- Closes the filler of a 16-litre pesticide tank; opened many times a day with wet gloves.
- Datum: the tank's flat seat, z outward.
- The neck has an 88 mm male thread of 3 mm pitch from z = 7 to its end at z = 19, and a 77 mm bore. Its 96 mm flange reaches z = 3.
- A rubber ring, 89.4 × 75 × 2 mm, seals on the neck's end. It must stay in the cap when this is off.
- A bought breather goes through the middle: M8 stud 11 mm long, 12 mm head with an O-ring outside, 4 mm nut inside.
- Pressure: 0.1 bar at most, which pushes with 47 N.
- Pesticides, sun, drops on hard ground.
- 300 yearly.

At 300 a year, an unscrewing mould for a large thread would not pay, so the cap is machined from polypropylene bar. PP resists the chemicals and survives a drop. Sun makes plain PP brittle, so the bar must be a black, UV-stabilised grade. The crown and grip are milled; a lathe then bores and threads the inside.

The cap is 104 mm across. Fourteen scallops, 2.5 mm deep, give wet gloves a hold. It starts at z = 5, clear of the neck's flange.

Inside, the floor is at z = 20.6, so the 2 mm ring is squeezed to 1.6 mm on the neck's end. The ring lies in an 89 mm recess behind the 88 mm thread. It is slightly larger than the recess and stays put when the cap is off.

The crown is 3.4 mm thick, with ribs that bring it to 5.4 mm. The middle rib is 16 mm wide and gives the breather's 12 mm head a flat seat. The stud passes 5.4 mm of crown and the 4 mm nut, and 1.6 mm is left over.

The part in CadQuery (millimetres):

```python
"""Filler cap."""

import cadquery as cq

CLEAR = {3: 3.4, 4: 4.5, 5: 5.5, 6: 6.2, 8: 8.2}

NECK_THREAD = 88
NECK_TOP = 19
GASKET_T = 2
FILLER_CAP_D, FILLER_CAP_FROM, FILLER_CAP_TOP, SCALLOPS, RIB_H, RIBS = 104, 5, 24, 14, 2, [(0, 16), (-24, 3), (24, 3)]


def cap_inside(start, floor, thread):
    """The thread, then a recess that keeps the gasket."""
    r = thread / 2
    return [(r + 0.5, start), (r, start + 0.5), (r, floor - 5), (r + 0.5, floor - 5), (r + 0.5, floor)]


FILLER_FLOOR = NECK_TOP + GASKET_T * 0.8
VENT_D = 8


def filler_grip(height):
    base = cq.Workplane("XY", origin=(0, 0, FILLER_CAP_FROM))
    scallops = base.polarArray(FILLER_CAP_D / 2 + 8, 0, 360, SCALLOPS).circle(10.5).extrude(height)
    return base.circle(FILLER_CAP_D / 2).extrude(height).cut(scallops)


def filler_panels():
    """The sunk fields between the cap's ribs."""
    base = cq.Workplane("XY", origin=(0, 0, FILLER_CAP_TOP))
    # the circle's seam is turned into the middle rib, so only true corners are rounded
    panels = base.circle(FILLER_CAP_D / 2 - 9).extrude(RIB_H).rotate((0, 0, 0), (0, 0, 1), 90)
    for x, width in RIBS:
        panels = panels.cut(base.center(x, 0).rect(width, FILLER_CAP_D).extrude(RIB_H))
    return panels.edges("|Z").fillet(5.5)


top = FILLER_CAP_TOP + RIB_H
inside = (
    cq.Workplane("XZ")
    .polyline([(0, FILLER_CAP_FROM), *cap_inside(FILLER_CAP_FROM, FILLER_FLOOR, NECK_THREAD), (0, FILLER_FLOOR)])
    .close()
    .revolve(360, (0, 0), (0, 1))
)
vent = cq.Workplane("XY").circle(CLEAR[VENT_D] / 2).extrude(top)

result = filler_grip(top - FILLER_CAP_FROM).cut(filler_panels()).cut(inside).cut(vent)
```
